Each machine needs four hose connections through its plastic panels, two for vacuum and two for cooling water. Outside, the user pushes on rubber hose of 8 mm bore and pulls it off again daily, with up to 70 N. Inside, a hose of 5 mm bore stays on. The panel is 2.8 mm thick with a 10.6 mm hole, and a thin M10 x 1 nut, 3 mm high, clamps from behind. Air passes at up to 10 L/min, and water at up to 1.1 bar; both may carry ethanol. That makes 20,000 a year.

Daily pulling on a thin barb wears plastic, so this is free-cutting brass, turned from bar with every feature round the one axis.

The outer barb is 18 mm long with two 10 mm crests, which stretch an 8 mm hose by a quarter. That grips without a clamp and still goes on by hand. The inner barb is 11 mm long with 6 mm crests.

Between them a 14 mm collar, 2.5 mm thick, covers the panel's hole and takes the push. The shank is 8 mm long, against 5.8 mm for panel and nut. Its first 2 mm is relieved, so the nut pulls the collar flat.

The bore is 5 mm through the outer barb, leaving walls of 1.5 mm, and 3 mm through the smaller one, leaving 1 mm at its tip. The collar has no flats, so only the nut's grip keeps the tap from turning.

CAD program (build123d, mm):

```python
"""Tap."""

from build123d import *

JOINT_D = 18
JOINT_L = 9
TAP_BARB = (8, 10, 18)  # takes 8 mm bore vacuum hose
SMALL_BARB = (5, 6, 11)
SMALL_BORE = 3
TAP_FLANGE, TAP_COLLAR, TAP_THREAD, TAP_SHANK, TAP_BORE = 14, 2.5, 10, 8, 5
BARB_L = SMALL_BARB[2]


def turned(points):
    """A round body from its outline (radius, z), closed along the axis."""
    with BuildPart() as body:
        with BuildSketch(Plane.XZ):
            with BuildLine():
                Polyline((0, points[0][1]), *points, (0, points[-1][1]), close=True)
            make_face()
        revolve(axis=Axis.Z)
    return body.part


def barb(z, way=1, size=SMALL_BARB):
    """Outline of a hose barb with two crests, from its root at z to its tip."""
    hose, crest, length = size
    root = 1.03 * hose
    return [(d / 2, z + way * f * length) for d, f in ((root, 0), (root, 0.25), (crest, 0.37), (root, 0.6), (crest, 0.72), (hose, 1))]


def spigot(z, way, d=JOINT_D, length=JOINT_L):
    """Outline of a male thread, from its shoulder at z."""
    return [(d / 2, z), (d / 2, z + way * (length - 0.7)), (d / 2 - 0.7, z + way * length)]


TAP_INNER = [(TAP_THREAD / 2 - 0.75, 0), (TAP_THREAD / 2 - 0.75, -2), *spigot(-2, -1, TAP_THREAD, TAP_SHANK - 2), *barb(-TAP_SHANK, -1)]
TAP_OUTER = [(TAP_FLANGE / 2, 0), (TAP_FLANGE / 2, TAP_COLLAR - 1), (TAP_FLANGE / 2 - 1, TAP_COLLAR), *barb(TAP_COLLAR, 1, TAP_BARB)]
TAP_TIP, TAP_TAIL = TAP_COLLAR + TAP_BARB[2], -TAP_SHANK - BARB_L

with BuildPart() as tap:
    add(turned(TAP_INNER[::-1] + TAP_OUTER))
    add(turned([(TAP_BORE / 2, TAP_TIP), (TAP_BORE / 2, 0), (SMALL_BORE / 2, -0.6), (SMALL_BORE / 2, TAP_TAIL)]), mode=Mode.SUBTRACT)

result = tap.part
```
